This gear takes the drive from the motor that swings a heavy robot about its foot.

All distances run down from the motor's mounting face. The motor hangs shaft down. Its shaft is Ø35 and ends at 79 mm, with a Ø40 shoulder at 6 mm, a 10 × 8 key from 25 to 75 mm, and an M16 thread in its end. The mating wheel has 94 teeth of module 2.5 and a 20° pressure angle. Its axis is 150 mm away, and its teeth lie between 84 and 108 mm. The pocket's floor is at 111 mm.

The motor must lift out through an Ø80 opening with the gear still on it. Peak torque is 100 N m in both directions, at up to 4,000 rpm, in grease. Play must be small. 150 a year.

A centre distance of 150 mm with 94 teeth leaves 2 × 150 / 2.5 − 94 = 26 teeth. They measure 70 mm over the tips and pass the Ø80 opening.

The wheel lies beyond the end of the shaft, so the pinion is a long sleeve of 103 mm with its teeth on the last 26. They overlap the wheel by 1 mm at each end, and the pinion stops 2 mm above the floor.

The Ø35 bore is 74.5 mm deep. There a Ø46 well begins, in which an M16 screw and a heavy washer pull the pinion against the shaft's shoulder. The washer clears the shaft's end by 1.5 mm, so it clamps the pinion and not the shaft. Under the tooth roots the well leaves 6.4 mm of wall.

Peak tooth force is 100 / 0.0325 = 3.1 kN. 16MnCr5 is turned, hobbed, case-hardened and ground, for wear and for a backlash allowance of only 0.08 mm.

CAD program (CadQuery, mm):

```python
"""Turret pinion. z = 0 is its end on the shaft's shoulder, 6 mm below the motor's face, and z runs down."""

from math import acos, cos, degrees, pi, radians, sin, tan
import cadquery as cq

LEAD = 0.5  # lead-in chamfer
MODULE = 2.5
BACKLASH = 0.08


def polar(r, angle):
    return r * cos(radians(angle)), r * sin(radians(angle))


def spaced(count, first=0):
    return [first + k * 360 / count for k in range(count)]


def keyway(bore_d, width, hub, z0, z1):
    """A broached keyway toward +x."""
    return (
        cq.Workplane("XY", origin=(0, 0, z0))
        .box(bore_d / 2 + hub, width, z1 - z0, centered=(False, True, False))
    )


def flank(teeth, backlash, module=MODULE, angle=20, dedendum=1.25, addendum=1):
    """Radii and half angles of an involute tooth, from root to tip."""
    pitch = module * teeth / 2
    base, root, tip = pitch * cos(radians(angle)), pitch - dedendum * module, pitch + addendum * module
    involute = lambda r: tan(acos(base / r)) - acos(base / r)
    half = lambda r: (pi * module / 2 - backlash) / (2 * pitch) + involute(pitch) - involute(max(r, base))
    return [(r, degrees(half(r))) for r in (root + (tip - root) * k / 6 for k in range(7))]


def toothed(wheel, teeth, points):
    """The outline of a wheel whose first tooth lies on +x."""
    for k, a in enumerate(spaced(teeth)):
        rise, fall = [polar(r, a - h) for r, h in points], [polar(r, a + h) for r, h in reversed(points)]
        wheel = wheel.lineTo(*rise[0]) if k else wheel.moveTo(*rise[0])
        wheel = (
            wheel.spline(rise[1:], includeCurrent=True)
            .lineTo(*fall[0])
            .spline(fall[1:], includeCurrent=True)
        )
    return wheel.close()


SHAFT = 35
REACH = 79  # of the shaft
KEY_WIDTH = 10
KEY_HUB = 3.3  # depth of the hub's keyway

PINION_START, PINION_DRAW = 6, 1.5  # from a servo's flange to its shaft's shoulder, and from the shaft's end to the washer
WASHER_SEAT = REACH - PINION_START + PINION_DRAW

TEETH, START, FACE, HUB, WELL = 26, 77, 26, 56, 46
LENGTH = START + FACE

# Keyed on a servo's shaft, and drawn against its shoulder by a screw at the bottom of a well.
hub, tip = HUB / 2, MODULE * (TEETH + 2) / 2
bore, well = SHAFT / 2, WELL / 2
blank = (
    cq.Workplane("XZ")
    .polyline([
        (hub - LEAD, 0),
        (hub, LEAD),
        (hub, START),
        (tip - LEAD, START),
        (tip, START + LEAD),
        (tip, LENGTH - LEAD),
        (tip - LEAD, LENGTH),
        (well + LEAD, LENGTH),
        (well, LENGTH - LEAD),
        (well, WASHER_SEAT),
        (bore + LEAD, WASHER_SEAT),
        (bore, WASHER_SEAT - LEAD),
        (bore, LEAD),
        (bore + LEAD, 0),
    ])
    .close()
    .revolve(360, (0, 0, 0), (0, 1, 0))
)

ring = cq.Workplane("XY", origin=(0, 0, START)).circle(MODULE * (TEETH + 4) / 2)
gaps = toothed(ring, TEETH, flank(TEETH, BACKLASH)).extrude(FACE)

result = blank.cut(gaps).cut(keyway(SHAFT, KEY_WIDTH, KEY_HUB, 0, LENGTH))
```
